This is the top beam of a small lever press, and it holds the lever's pivot. Positions are from the pivot's axis, with x forward.
- Two 9.5 mm posts at x = ±47 end 11 mm below the axis, tapped M6.
- The ram's flat top rests against the beam's underside, 12.5 mm below the axis.
- Two 7 mm guide bolts slide vertically at x = ±15. A spring 9.5 mm across stands round the front one, its foot 4.5 mm above the axis.
- The pivot pin is 7.96 mm thick. The lever's two cheeks are 15 mm apart, with a 1 mm washer inside each.
- The raised lever leans on a 4 mm spring pin at x = -23.8, 8.7 mm up, with up to 2.1 kN.
- Closing pulls the pivot up with 2.5 kN.
- Everything between the cheeks stays within 62 mm of the axis.
- 1,500 needed yearly.

Cheeks 15 mm apart with two washers leave 13 mm, so a 12.5 mm mild steel flat bar fits with 0.5 mm of play, or 0.3 to 0.38 mm once its two sides are coated. It is 25 mm high and 106 mm long, sawn, drilled and powder coated. The pivot, guide and rest pin holes are plugged for coating, as are the post seats: at 0.06 to 0.1 mm a side, the coat would narrow the pivot hole to 7.88 mm or less, too tight for its pin, and take most or all of the guide bolts' 0.2 mm of play.

The guide holes are 7.2 mm, for a free slide. The spring's foot needs a well 10 mm wide and 8 mm deep in the top, which leaves walls of only 1.25 mm. That makes it the weakest section: 1.25 kN × 32 mm = 40 N·m gives about 118 MPa, half the yield of mild steel.

Seats 9.55 mm wide and 1.5 mm deep locate the post tops, with 6.6 mm holes above them for M6 screws into the posts. Seats and guide holes are cut in one set-up, because posts and bolts guide the same ram. The pivot hole is 8 mm. Above the rest pin's hole only 1.8 mm remains, but the lever presses that pin backward and down, away from the thin side.

CAD program (FreeCAD, mm):

```python
"""Crown. The origin is the middle of the pivot hole."""

import math

import FreeCAD as App
import Part
from FreeCAD import Vector

M4 = 4
M5 = 5
M6 = 6
CLEAR = {M4: 4.5, M5: 5.5, M6: 6.6}
POST_X = 47
POST_SEAT_D, POST_SEAT = 9.55, 1.5  # the posts stand in these seats of base and crown, which are kept free of paint
CROWN_L, CROWN_H, BAR_T = 106, 25, 12.5
POSTS = [(-POST_X, 0), (POST_X, 0)]
PIVOT_BORE = 8
GUIDES = [(-15, 0), (15, 0)]
GUIDE_D = 7
GUIDE_BORE = GUIDE_D + 0.2  # the guide bolts slide in the crown
SPRING_WELL_D, SPRING_WELL = 10, 8  # the return spring stands this deep in the crown
LEVER_UP = math.radians(141.5)
CAM_R, CAM_E = 19, 13
REST_D = 4
REST_ARM = 24
REST_RISE = CAM_R - CAM_E + REST_D / 2
REST_X = REST_ARM * math.cos(LEVER_UP) - REST_RISE * math.sin(LEVER_UP)
REST_Z = REST_ARM * math.sin(LEVER_UP) + REST_RISE * math.cos(LEVER_UP)

X, Y, Z = Vector(1, 0, 0), Vector(0, 1, 0), Vector(0, 0, 1)

crown = Part.makeBox(CROWN_L, BAR_T, CROWN_H, Vector(-CROWN_L / 2, -BAR_T / 2, -CROWN_H / 2))

for x, y in POSTS:
    bottom = Vector(x, y, -CROWN_H / 2)
    crown = crown.cut(Part.makeCylinder(CLEAR[M6] / 2, CROWN_H, bottom, Z))
    crown = crown.cut(Part.makeCylinder(POST_SEAT_D / 2, POST_SEAT, bottom, Z))

for x, y in GUIDES:
    crown = crown.cut(Part.makeCylinder(GUIDE_BORE / 2, CROWN_H, Vector(x, y, -CROWN_H / 2), Z))

x, y = GUIDES[1]
crown = crown.cut(Part.makeCylinder(SPRING_WELL_D / 2, SPRING_WELL, Vector(x, y, CROWN_H / 2), -Z))

crown = crown.cut(Part.makeCylinder(PIVOT_BORE / 2, BAR_T, Vector(0, -BAR_T / 2, 0), Y))
crown = crown.cut(Part.makeCylinder(REST_D / 2, BAR_T, Vector(REST_X, -BAR_T / 2, REST_Z), Y))

result = crown
Part.show(result)
```
